On the turntable of a classroom robot arm, 50 a year, this housing carries the two servos that move the arm, and their plugs. Taking the turntable's axis and top face as zero, with the arm's links moving beyond y -36, the servos' tabs bear on a front plane at y -20 with shafts at x -2.5, z 28 and 73; each case is 40.7 x 20 mm, centred at x -12.8, reaches 26.8 mm behind its tabs and is screwed on a 49.5 x 10 mm pattern. Its lead leaves the +x end through a relief that stands out 2 mm and is 5 mm wide. The turntable offers M3 threads at (±52,-2) and (±52,18), 3 mm dowels at (±30,20), and a way for leads at x -19.5 to -11, 17 mm wide; a gripper lead's plug, 7.9 x 3 mm, enters the front at x -28, z 58.5. The upper servo holds 0.5 N m and can stall at 2 N m, and both get warm.

Both servos go in from the front, so that wall has two windows with 0.2 mm of play and notches for the folded leads. Behind each window a frame makes the wall 8 mm deep, enough for tapping screws. At a 2 N m stall the screw pairs, 49.5 mm apart, carry 40 N each way.

The box is 90 x 55 x 90 mm. Its depth leaves 26 mm behind the servos for plugs and bends, and the back is open to reach them, with four posts for a cover that can be vented.

The turntable's threads lie outside the walls, so lugs reach out to x ±60 and a driver comes straight down on the screws.

I print it in PLA with 2.4 mm walls, the window wall on the bed. The servo faces then come out flat, and only the lugs need supports.

The model, in CadQuery:

```python
"""Servo box."""

import cadquery as cq

PLAY = 0.2  # around each servo in its window
LEAD_IN = 0.4
M3_CLEAR = 3.4
LARGE_PILOT = 2.3
DOWEL_CLEAR = 3.4
HUB_WAY, HUB_WAY_W, HUB_WAY_R = (-19.5, -11), 17, 3.5  # passes the leads' plugs
DISC_TOP = 74
SERVO_L = 40.7
SERVO_W = 20
SERVO_OFFSET = 10.3
TAB_L = 54.5
TAB_PITCH = 49.5
TAB_SPAN = 10
RELIEF_L = 2
RELIEF_W = 5
LEAD_NOTCH_L, LEAD_NOTCH_W = 5, 4.4  # beyond the case's end: room for the lead, folded over its relief, as the servo goes in
TAB_HOLES = [(-SERVO_OFFSET + i * TAB_PITCH / 2, j * TAB_SPAN / 2) for i in (-1, 1) for j in (-1, 1)]
BOX_L, BOX_H, BOX_FRONT, BOX_BACK = 90, 90, -20, 35
BOX_WALL, BOX_FLOOR, BOX_EDGE, TAB_BOSS = 2.4, 3, 1, 8
LUG_L, LUG_H, LUG_Y, LUG_W = 15, 6, 8, 40
LUG_POCKET_X, LUG_POCKET_W, LUG_POCKET_L, LUG_FLOOR, LUG_PITCH = 52, 8, 30, 3, 20
BACK_T, BACK_POST = 2, 7
LEAD_PORT_X, LEAD_PORT_Z, LEAD_PORT_L, LEAD_PORT_H = -28, 132.5, 9, 3.6  # passes the gripper's plug, behind the upper arm
LUG_BOLTS = [(i * LUG_POCKET_X, LUG_Y + j * LUG_PITCH / 2) for i in (-1, 1) for j in (-1, 1)]
BOX_DOWELS = [(-30, 20), (30, 20)]
BACK_SCREWS = [(i * (BOX_L / 2 - BOX_WALL - BACK_POST / 2), z) for i in (-1, 1) for z in (BOX_FLOOR + BACK_POST / 2, BOX_H - BOX_WALL - BACK_POST / 2)]
SHAFT_X, SHOULDER_Z, CRANK_Z = -2.5, 147, 102


def shifted(points, x, y):
    return [(u + x, v + y) for u, v in points]


def upright(y):
    """A workplane across the box at y, drawn in (x, z); negative extrusions go to the back."""
    return cq.Workplane("XZ", origin=(0, y, 0))


def rounded(x0, x1, width, corner, y=0):
    return cq.Sketch().push([((x0 + x1) / 2, y)]).rect(x1 - x0, width).reset().vertices().fillet(corner)


side, back = BOX_L / 2 - BOX_WALL, BOX_BACK - BACK_T
inside = BOX_FRONT + BOX_WALL
middle, heights = SHAFT_X - SERVO_OFFSET, (CRANK_Z - DISC_TOP, SHOULDER_Z - DISC_TOP)

box = (
    upright(BOX_FRONT)
    .center(0, BOX_H / 2)
    .rect(BOX_L, BOX_H)
    .extrude(BOX_FRONT - BOX_BACK)
    .edges("|Y and >Z")
    .fillet(BOX_EDGE)
    .faces("<Y")
    .edges()
    .chamfer(LEAD_IN)
)

lugs = cq.Workplane().placeSketch(rounded(-BOX_L / 2 - LUG_L, BOX_L / 2 + LUG_L, LUG_W, BOX_EDGE, LUG_Y)).extrude(LUG_H)
pockets = (
    cq.Workplane(origin=(0, 0, LUG_FLOOR))
    .pushPoints([(i * LUG_POCKET_X, LUG_Y) for i in (-1, 1)])
    .rect(LUG_POCKET_W, LUG_POCKET_L)
    .extrude(LUG_H - LUG_FLOOR)
)
cavity = (
    upright(inside)
    .center(0, (BOX_FLOOR + BOX_H - BOX_WALL) / 2)
    .rect(2 * side, BOX_H - BOX_WALL - BOX_FLOOR)
    .extrude(inside - BOX_BACK)
)
box = box.union(lugs).cut(pockets).cut(cavity)

posts = upright(inside).pushPoints(BACK_SCREWS).rect(BACK_POST, BACK_POST).extrude(inside - back)
pilots = upright(back).pushPoints(BACK_SCREWS).circle(LARGE_PILOT / 2).extrude(TAB_BOSS + 1)
box = box.union(posts).cut(pilots)

# A framed window for each servo, notched for its lead
for z in heights:
    frame = upright(BOX_FRONT).center(middle, z).rect(TAB_L + 2, SERVO_W + 4).extrude(-TAB_BOSS)
    window = upright(BOX_FRONT).center(middle, z).rect(SERVO_L + 2 * PLAY, SERVO_W + 2 * PLAY).extrude(-TAB_BOSS)
    box = box.union(frame).cut(window)
    for deep, wide in ((RELIEF_L + PLAY, RELIEF_W + 2 * PLAY), (LEAD_NOTCH_L, LEAD_NOTCH_W)):
        box = box.cut(upright(BOX_FRONT).center(middle + SERVO_L / 2, z).rect(2 * deep, wide).extrude(-TAB_BOSS))
    box = box.cut(
        upright(BOX_FRONT).pushPoints(shifted(TAB_HOLES, SHAFT_X, z)).circle(LARGE_PILOT / 2).extrude(-TAB_BOSS)
    )

port = rounded(
    LEAD_PORT_X - LEAD_PORT_L / 2, LEAD_PORT_X + LEAD_PORT_L / 2, LEAD_PORT_H, LEAD_IN, LEAD_PORT_Z - DISC_TOP
)
box = box.cut(upright(BOX_FRONT).placeSketch(port).extrude(-BOX_WALL))

box = box.cut(cq.Workplane().pushPoints(LUG_BOLTS).circle(M3_CLEAR / 2).extrude(LUG_FLOOR))
box = box.cut(cq.Workplane().pushPoints(BOX_DOWELS).circle(DOWEL_CLEAR / 2).extrude(BOX_FLOOR))
cone = cq.Solid.makeCone(DOWEL_CLEAR / 2 + LEAD_IN, DOWEL_CLEAR / 2, LEAD_IN)
box = box.cut(cq.Workplane().pushPoints(BOX_DOWELS).eachpoint(lambda loc: cone.moved(loc)))

# The leads' way through the turntable, from its mouth at the floor's top
lead_in = 2 * LEAD_IN
way = rounded(HUB_WAY[0], HUB_WAY[1], HUB_WAY_W, HUB_WAY_R)
mouth = rounded(HUB_WAY[0] - lead_in, HUB_WAY[1] + lead_in, HUB_WAY_W + 2 * lead_in, HUB_WAY_R + lead_in)
box = box.cut(cq.Workplane().placeSketch(way).extrude(BOX_FLOOR))
box = box.cut(
    cq.Workplane(origin=(0, 0, BOX_FLOOR))
    .placeSketch(mouth, way.moved(cq.Location(cq.Vector(0, 0, -lead_in))))
    .loft()
)

result = box
```
